A magnetic limit switch under a rail cart reads a magnet in the floor. Design the part that carries it from the edge of a steel tray.

Datum: the middle of the tray's edge. The edge is 20 thick, upright, 120 above the floor, with two M8 threads 18 to either side. The switch is 120 long, 50 wide and 35 high. It lies under the tray, its length square to the edge and its middle 80 behind it. It is fixed from below by two M6 screws, 80 apart along its length.

Its lower face should be 35 above the floor. Floors vary, so it must adjust by 15 up and down. The switch weighs 350 g, but it is shaken all day amid scale and grease. Magnetic steel close to it may disturb its reading. 80 a year.

The switch must hang at 35, so its upper face, and the carrier's underside, come 50 below the tray's mid-plane. A simple angle does that: an upright against the tray's edge and a leg that reaches back under the tray.

It is laser cut from 5 mm stainless 304 and bent once. That grade is almost non-magnetic, so no magnetic plate lies on the switch, and it needs no paint where the bolts slide. It is 70 wide, with a leg of 145 that covers the switch's length and an upright of 85.

Two upright slots of 39 x 9 give the M8 bolts 15 of travel each way. They start above the bend, so the washers lie flat. The M6 threads are tapped straight into the leg, where 5 mm holds five turns; a nut would be hard to reach under the tray.

CAD program (CadQuery, mm):

```python
"""Switch bracket. A limit switch hangs under z = 0; the upright's face y = 0 lies against the tray's edge"""

import cadquery as cq

PLATE = 20
GIRDER_Z = 130
SWITCH = (120, 50, 35)
SWITCH_SCREW = 40
SWITCH_GAP, SWITCH_SET = 35, 15  # from its face to the floor, and how far the bracket's slots let it up and down
BRACKET, BRACKET_T, BRACKET_R, BRACKET_BOLT, SWITCH_BACK = (70, 145, 85), 5, 10, 18, 80  # width, reach and height
CLEAR = {4: 4.5, 5: 5.5, 6: 6.6, 8: 9, 10: 11, 12: 13.5, 16: 17.5, 20: 22, 24: 26}

BRACKET_Z = SWITCH_GAP + SWITCH[2]
BRACKET_SLOT, BRACKET_SLOT_Z = (2 * SWITCH_SET + CLEAR[8], CLEAR[8]), GIRDER_Z - PLATE / 2 - BRACKET_Z
SWITCH_HOLES = [(0, s * SWITCH_SCREW - SWITCH_BACK) for s in (-1, 1)]

(width, reach, height), t = BRACKET, BRACKET_T

section = (
    cq.Workplane("YZ")
    .moveTo(-reach, 0)
    .lineTo(-BRACKET_R, 0)
    .tangentArcPoint((t, BRACKET_R + t), relative=False)
    .lineTo(t, height)
    .lineTo(0, height)
    .lineTo(0, BRACKET_R + t)
    .tangentArcPoint((-BRACKET_R, t), relative=False)
    .lineTo(-reach, t)
    .close()
)
slots = (
    cq.Workplane("XZ")
    .pushPoints([(-BRACKET_BOLT, BRACKET_SLOT_Z), (BRACKET_BOLT, BRACKET_SLOT_Z)])
    .slot2D(*BRACKET_SLOT, angle=90)
    .extrude(t, both=True)
)
holes = cq.Workplane("XY").pushPoints(SWITCH_HOLES).circle(6 / 2).extrude(t, both=True)

result = section.extrude(width / 2, both=True).cut(slots).cut(holes)
```
